A cart's riders are raised on a cradle that slides on two upright columns, 35 mm in diameter; this bracket holds the foot of one. Measured from the column's axis, the front face of a 50 mm square steel post lies 40 mm behind and spans 40 to 90 mm outboard, where a side plate begins. The column's flat end is tapped M12, and it must be able to shift 1.5 mm either way across the cart, because the welded cradle's width varies. In the worst case the foot pushes toward the post with 3.8 kN. Crops brush past on the inboard side, and when the cradle is low a plate of it passes the bracket there, its face 27 mm from the column's axis and shifting with the column, so nothing may reach more than 25 mm that way. It lives in mud and water, and 40 are needed a year.

The post stands to one side of the column, so the bracket is a short cantilever loaded in its own plane. A flat plate is stiff that way, and laser-cut S355 welded to the post needs no tooling.

The back edge runs along the post's face for 48 mm. The push acts 64 mm from the middle of that weld: 3.8 kN x 64 = 243 N m. On a 10 x 48 mm section (3,840 mm³) that is 63 MPa, so 10 mm is ample and also gives the column a firm seat.

The bolt hole is a slot, 16 x 12.5 mm, lying across the cart. An M12 bolt can move 2 mm either way in it, and hardly at all fore and aft. Inboard the plate ends 22 mm from the axis, just past the column's own 17.5 mm. That leaves 5 mm to the cradle's passing plate, or 3.5 mm with the column set 1.5 mm outboard. The outer edge stops 2 mm short of the side plate. The front outer corner is cut off at a slant, since nothing bears there.

CAD program (FreeCAD, mm):

```python
"""Column bracket."""

import math
import FreeCAD as App
import Part
from FreeCAD import Vector

POST = 50
POST_X = 665
POST_Y = 120
POST_OUT = POST_X + POST / 2
POST_FRONT = POST_Y + POST / 2
COLUMN_X = 600
COLUMN_Y = 185
BRACKET_T = 10


def route(points, radii):
    """A closed line through the points, with its corners rounded."""
    count = len(points)
    turns = []
    for k, radius in enumerate(radii):
        corner = points[k]
        if not radius:
            turns.append([corner])
            continue
        back = (points[k - 1] - corner).normalize()
        on = (points[(k + 1) % count] - corner).normalize()
        half = back.getAngle(on) / 2
        middle = corner + (back + on).normalize() * (radius / math.sin(half) - radius)
        reach = radius / math.tan(half)
        turns.append([corner + back * reach, middle, corner + on * reach])
    edges = []
    for turn, following in zip(turns, turns[1:] + turns[:1]):
        if len(turn) == 3:
            edges.append(Part.Arc(*turn).toShape())
        edges.append(Part.LineSegment(turn[-1], following[0]).toShape())
    return Part.Wire(edges)


def outline(*corners):
    """A face with these corners, each (u, v) or (u, v, radius)."""
    points = [Vector(c[0], c[1], 0) for c in corners]
    return Part.Face(route(points, [c[2] if len(c) > 2 else 0 for c in corners]))


def bracket_outline(inboard):
    back, out = POST_FRONT - COLUMN_Y, POST_OUT - COLUMN_X - 2
    return outline((-inboard, back, 10), (out, back), (out, -20, 10), (46, 29, 20), (-inboard, 29, 20))


def slot_outline(length, width):
    """A face with round ends, centred on the origin, length overall along x."""
    r = width / 2
    x = length / 2 - r
    return Part.Face(Part.Wire([
        Part.LineSegment(Vector(-x, -r, 0), Vector(x, -r, 0)).toShape(),
        Part.Arc(Vector(x, -r, 0), Vector(x + r, 0, 0), Vector(x, r, 0)).toShape(),
        Part.LineSegment(Vector(x, r, 0), Vector(-x, r, 0)).toShape(),
        Part.Arc(Vector(-x, r, 0), Vector(-x - r, 0, 0), Vector(-x, -r, 0)).toShape(),
    ]))


def plate(face):
    """The face made BRACKET_T thick, half to each side."""
    return face.translated(Vector(0, 0, -BRACKET_T / 2)).extrude(Vector(0, 0, BRACKET_T))


bracket = plate(bracket_outline(22))
bracket = bracket.cut(plate(slot_outline(16, 12.5)))  # the columns are set to the cradle's width

result = bracket
Part.show(result)
```
